A syringe pump needs a fixed block that cradles any barrel from 7 to 29 mm across, takes the flange's thrust on its inner face (157 N running, 300 N stalled), and carries the right-hand ends of the drive. In mm from that inner face (x), the middle plane (y) and its sole on a wet deck (z), the lead screw's 19 × 6 bearing sits at z 12, two 6 mm guide rods at y ±30, z 12, and M4 screws come from below at (15, ±15) and (58, ±31). A 7 mm sprung clamp post slides upright at (30, 24) with a 14 wide bar reaching over the barrel, its spring, 11.5 across, pressing up from below; a U-shaped flange bracket slides along both sides on 13 high arms, inner faces 82.8 apart, held by M4 knobs at x 13, z 23. There is room for 69 mm of length, and 1,000 are made a year.

Bearing, rods, clamp and groove must agree in position, so they belong in one milled block of 6061, 66 × 84 × 37 mm, anodised against spills.

A 90° V, 13 mm deep, centres every barrel over the screw. A 29 mm barrel touches it 10 mm from the middle, still inside the 13 mm half-width. A 17 mm wide pocket with its floor at z 30 lets the clamp bar down onto thin barrels; 7 mm ones stand proud of that floor by 2.4 mm.

- The post's guide is 25 mm long, with an O-ring groove at z 9 to keep liquid out, and a 13 mm pocket below seats the spring.
- The side recesses are 0.8 mm deep and 13.4 mm high. They keep the bracket level, with 0.2 mm of play a side.
- The rod bores are blind, 10.5 mm deep, with M4 set screws from below, where the deck covers their holes.

CAD program (FreeCAD, mm):

```python
"""Holder."""

import FreeCAD as App
import Part
from FreeCAD import Vector

DEPTH = 84
AXIS_H = 12
EDGE_R = 5
HOLDER_L = 66
HOLDER_H = 37
ROD_D = 6
ROD_Y = 30
ROD_BORE_L = 10.5
ROD_LOCK = 5
BEARING_SEAT = 18.99
BEARING_L = 6
BEARING_RELIEF = 16
HOLDER_SCREWS = [(x, s * y) for x, y in ((15, 15), (58, 31)) for s in (-1, 1)]
TAP_DEPTH = 11
V_HALF = 13
ARM_H = 23
ARM_W = 13
RECESS_L = 34
RECESS_W = 13.4
SIDE_KNOB_X = 13
RECESS_DEPTH = 0.8
MOUTH_CHAMFER, MOUTH_X = 1.3, -1  # clears the bracket's bends
POST, POST_D, POST_SEAT, POST_POCKET_D = (30, 24), 7, 5, 13  # from the holder's inner face
CLAMP_POCKET, CLAMP_POCKET_Y, CLAMP_FLOOR, CLAMP_POCKET_R = 17, (-13, 36), 30, 3.5
SEAL_H, SEAL_GROOVE_D, SEAL_GROOVE_W = 9, 9.5, 2  # O-ring 7 x 1.5 in the post's guide


def block_bores(way, screws):
    """Bearing seat, rod bores, their set screws and the fixing screws of a block that lies toward way from x = 0."""
    axis = Vector(way, 0, 0)
    bores = [
        Part.makeCylinder(BEARING_SEAT / 2, BEARING_L, Vector(0, 0, AXIS_H), axis),
        Part.makeCylinder(BEARING_RELIEF / 2, BEARING_L + 2, Vector(0, 0, AXIS_H), axis),
    ]
    for y in (-ROD_Y, ROD_Y):
        bores.append(Part.makeCylinder(ROD_D / 2, ROD_BORE_L, Vector(0, y, AXIS_H), axis))
    for x, y in screws + [(way * ROD_LOCK, -ROD_Y), (way * ROD_LOCK, ROD_Y)]:
        bores.append(Part.makeCylinder(2, TAP_DEPTH, Vector(x, y, 0)))
    return bores[0].multiFuse(bores[1:])


def mouth_wire(y, r):
    """Upright slot of end radius r, in the plane at y."""
    low, high = ARM_H - ARM_W / 2, ARM_H + ARM_W / 2
    a, b = Vector(MOUTH_X + r, y, low), Vector(MOUTH_X + r, y, high)
    c, d = Vector(MOUTH_X - r, y, high), Vector(MOUTH_X - r, y, low)
    return Part.Wire([
        Part.LineSegment(a, b).toShape(),
        Part.Arc(b, Vector(MOUTH_X, y, high + r), c).toShape(),
        Part.LineSegment(c, d).toShape(),
        Part.Arc(d, Vector(MOUTH_X, y, low - r), a).toShape(),
    ])


block = Part.makeBox(HOLDER_L, DEPTH, HOLDER_H, Vector(0, -DEPTH / 2, 0))
top_edges = [e for e in block.Edges if e.BoundBox.XLength > HOLDER_L / 2 and e.CenterOfMass.z > HOLDER_H / 2]
block = block.makeFillet(EDGE_R, top_edges)

v_profile = Part.makePolygon([
    Vector(0, 0, HOLDER_H - V_HALF),
    Vector(0, V_HALF, HOLDER_H),
    Vector(0, -V_HALF, HOLDER_H),
    Vector(0, 0, HOLDER_H - V_HALF),
])
block = block.cut(Part.Face(v_profile).extrude(Vector(HOLDER_L, 0, 0)))

# lets the clamp bar down onto thin barrels
pocket = Part.makeBox(
    CLAMP_POCKET,
    CLAMP_POCKET_Y[1] - CLAMP_POCKET_Y[0],
    HOLDER_H,
    Vector(POST[0] - CLAMP_POCKET / 2, CLAMP_POCKET_Y[0], CLAMP_FLOOR),
)
pocket = pocket.makeFillet(CLAMP_POCKET_R, [e for e in pocket.Edges if e.BoundBox.ZLength > HOLDER_H / 2])
block = block.cut(pocket)

# guides of the bracket's arms
for y in (-DEPTH / 2, DEPTH / 2 - RECESS_DEPTH):
    recess = Part.makeBox(2 * RECESS_L, RECESS_DEPTH, RECESS_W, Vector(-RECESS_L, y, ARM_H - RECESS_W / 2))
    recess = recess.makeFillet(CLAMP_POCKET_R, [e for e in recess.Edges if e.BoundBox.YLength > RECESS_DEPTH / 2])
    block = block.cut(recess)

mouth_depth = RECESS_DEPTH + MOUTH_CHAMFER
for s in (-1, 1):
    outer = mouth_wire(s * DEPTH / 2, mouth_depth - MOUTH_X)
    inner = mouth_wire(s * (DEPTH / 2 - mouth_depth), -MOUTH_X)
    block = block.cut(Part.makeLoft([outer, inner], True, True))

for s in (-1, 1):
    start = Vector(SIDE_KNOB_X, s * (DEPTH / 2 - RECESS_DEPTH), ARM_H)
    block = block.cut(Part.makeCylinder(2, TAP_DEPTH, start, Vector(0, -s, 0)))

block = block.cut(Part.makeCylinder(POST_D / 2, HOLDER_H, Vector(*POST, 0)))
block = block.cut(Part.makeCylinder(POST_POCKET_D / 2, POST_SEAT, Vector(*POST, 0)))
block = block.cut(Part.makeCylinder(SEAL_GROOVE_D / 2, SEAL_GROOVE_W, Vector(*POST, SEAL_H - SEAL_GROOVE_W / 2)))
block = block.cut(block_bores(1, HOLDER_SCREWS))

result = block.removeSplitter()
Part.show(result)
```
